This piece encloses a 350 °C block that cleans sampling fibres, and the block hangs from its top wall, which is 165 mm above the bench. With y from the beam's front face, positive to the back, and x from the middle, two M5 needle ports pass the wall at y = -90 and -62, each clamped with 300 N between a disc spring above and an 8 mm ceramic ring below; a hanger holds the wall with M4 screws, put in from below, at y = -6 and 20, and a gas fitting (5.5 mm hole) and cable bush (12.2) sit at y = 26, x = -11.7 and 11.7. The insulation is 37 mm wide, reaches 92 mm down and from y = -106 to -40, and goes in from the front; end plates close both ends with M3 screws, the next station begins 37 mm from the middle, and 800 a year are needed.

The block and its insulation go in from an open end, so a tube of constant section fits, and I extrude it in 6063. It is 42 mm wide with 2 mm walls, which leaves the insulation 0.5 mm on each side. It is 116 high and runs from y = -108 to 34.

A rib along the floor carries a channel at M3 core size, so one screw for each end plate only needs tapping. Two side holes near each end take the plates' other screws.

The hanger's screws sit inside, under the top wall. Two 9 mm holes through floor and rib, straight below them, let the driver in.

The clamping force hardly bends the top wall, as spring and ceramic ring face each other across it. It presses 300 N on the ring's 29 mm², about 10 MPa. The case also has to shed the heat that gets through, which aluminium spreads well. It is anodised.

CAD program (FreeCAD, mm):

```python
"""Conditioner case."""

import FreeCAD as App
import Part
from FreeCAD import Vector

PITCH = {2.5: 0.45, 3: 0.5, 4: 0.7, 5: 0.8, 7: 0.75, 12: 1}
CLEAR = {2.5: 2.9, 3: 3.4, 4: 4.5, 5: 5.5}
SHEET_T = 2
CONDITIONER_W = 42
CONDITIONER_H = 116
CONDITIONER_Y = (-108, 34)
CONDITIONER_FOOT, CONDITIONER_PORTS, CONDITIONER_SCREW_Z = (-6, 20), (-90, -62), -111
CONDITIONER_CABLE, PURGE_INLET, END_LUG, END_LUG_Z = (11.7, 26), (-11.7, 26), 8, -102
WAYS = {"+x": (1, 0, 0), "-x": (-1, 0, 0), "+y": (0, 1, 0), "-y": (0, -1, 0), "+z": (0, 0, 1), "-z": (0, 0, -1)}


def on(face, level, points):
    """Seats on the face that looks toward `face` at `level`; points give the other two coordinates."""
    k = "xyz".index(face[1])
    return [(Vector(*p[:k], level, *p[k:]), Vector(*WAYS[face])) for p in points]


def panel(u0, u1, v0, v1, r=0):
    """Bar along the whole case, from its limits in x and z."""
    length = CONDITIONER_Y[1] - CONDITIONER_Y[0]
    bar = Part.makeBox(u1 - u0, length, v1 - v0, Vector(u0, CONDITIONER_Y[0], v0))
    if r:
        bar = bar.makeFillet(r, [e for e in bar.Edges if abs(e.Length - length) < 1e-6])
    return bar


def screw_port(centre, m, slit=4):
    """An extruded channel at the tap's core size, open to one side."""
    x, z = centre
    core = m - PITCH[m]
    length = CONDITIONER_Y[1] - CONDITIONER_Y[0]
    channel = Part.makeCylinder(core / 2, length, Vector(x, CONDITIONER_Y[0], z), Vector(0, 1, 0))
    return channel.fuse(panel(x - core / 4, x + core / 4, z, z + slit))


def drill(seats, d, depth):
    return [Part.makeCylinder(d / 2, depth, point, outward * -1) for point, outward in seats]


def conditioner_body():
    half = CONDITIONER_W / 2
    body = panel(-half, half, -CONDITIONER_H, 0, 1)
    body = body.cut(panel(SHEET_T - half, half - SHEET_T, SHEET_T - CONDITIONER_H, -SHEET_T, 1))
    body = body.fuse(panel(-3.2, 3.2, 1 - CONDITIONER_H, CONDITIONER_SCREW_Z + 3)).removeSplitter()
    return body.cut(screw_port((0, CONDITIONER_SCREW_Z), 3))


def conditioner_side_seats():
    places = [(CONDITIONER_Y[0] + END_LUG / 2, END_LUG_Z), (CONDITIONER_Y[1] - END_LUG / 2, END_LUG_Z)]
    return on("-x", -CONDITIONER_W / 2, places) + on("+x", CONDITIONER_W / 2, places)


port = [(0, CONDITIONER_SCREW_Z)]
holes = drill(on("-y", CONDITIONER_Y[0], port) + on("+y", CONDITIONER_Y[1], port), 3, 8)
holes += drill(on("+z", 0, [(0, y) for y in CONDITIONER_PORTS]), 5.2, SHEET_T)
holes += drill(on("+z", 0, [PURGE_INLET]), CLEAR[5], SHEET_T)
holes += drill(on("+z", 0, [(0, y) for y in CONDITIONER_FOOT]), CLEAR[4], SHEET_T)
holes += drill(on("+z", 0, [CONDITIONER_CABLE]), 12.2, SHEET_T)
holes += drill(conditioner_side_seats(), CLEAR[3], SHEET_T)
holes += drill(on("-z", -CONDITIONER_H, [(0, y) for y in CONDITIONER_FOOT]), 9, 9)  # for the driver

result = conditioner_body().cut(holes).removeSplitter()
Part.show(result)
```
